A plastic canister, 265 mm in diameter with a 3 mm wall, lies in a metal strap 66 mm wide under a drone, and this piece, glued to the strap, goes between them to centre the canister and spread its load. The strap's upper face is a hollow curve of 347 mm radius; directly above its lowest point, the canister's belly is 2 mm away. Normally 550 N presses on it, about twice that in a hard landing, and it must neither slip in vibration nor suffer from rain, sun and splashed agent while the canister falls away freely; 400 are used a year.

A round canister in a flatter strap touches along one line, which would dent a 3 mm plastic wall and let the canister roll. A saddle fills the wedge on both sides of that line.

Its underside follows the strap at 347 mm radius and its top the canister at 132.5 mm. That makes it 2 mm thick in the middle and about 9.6 mm at its edges. These edges hold the canister in the centre.

It is 110 mm wide and 62 mm long, 2 mm inside the strap's edge at each side. The mean pressure is 550 / (110 × 62) = 0.08 MPa, and double that when landing hard.

EPDM stands sun, ozone and water-based agents, and grips without sticking. Only glue keeps the saddle on the strap, which swings down as the canister falls. EPDM is hard to bond, so the underside is roughened, wiped free of mould release and fixed with a contact adhesive made for EPDM. The changing thickness rules out cutting it from sheet, so it is pressed in a mould that parts along the canister's seat. The section is the same along its length, with no undercut, which keeps the mould simple.

CAD program (build123d, mm):

```python
"""Strap liner."""

from build123d import *

CAN_D = 265
LINER_T = 2
STRAP_R = 347
LINER_W = 110  # a saddle, which centres the canister and spreads the strap's load on its wall
CRADLE_L = 62

with BuildPart() as liner:
    with BuildSketch(Plane.YZ):
        Rectangle(LINER_W, CAN_D / 2, align=(Align.CENTER, Align.MIN))
        with Locations((0, STRAP_R)):
            Circle(STRAP_R, mode=Mode.INTERSECT)
        with Locations((0, LINER_T + CAN_D / 2)):
            Circle(CAN_D / 2, mode=Mode.SUBTRACT)
    extrude(amount=CRADLE_L / 2, both=True)

result = liner.part
```
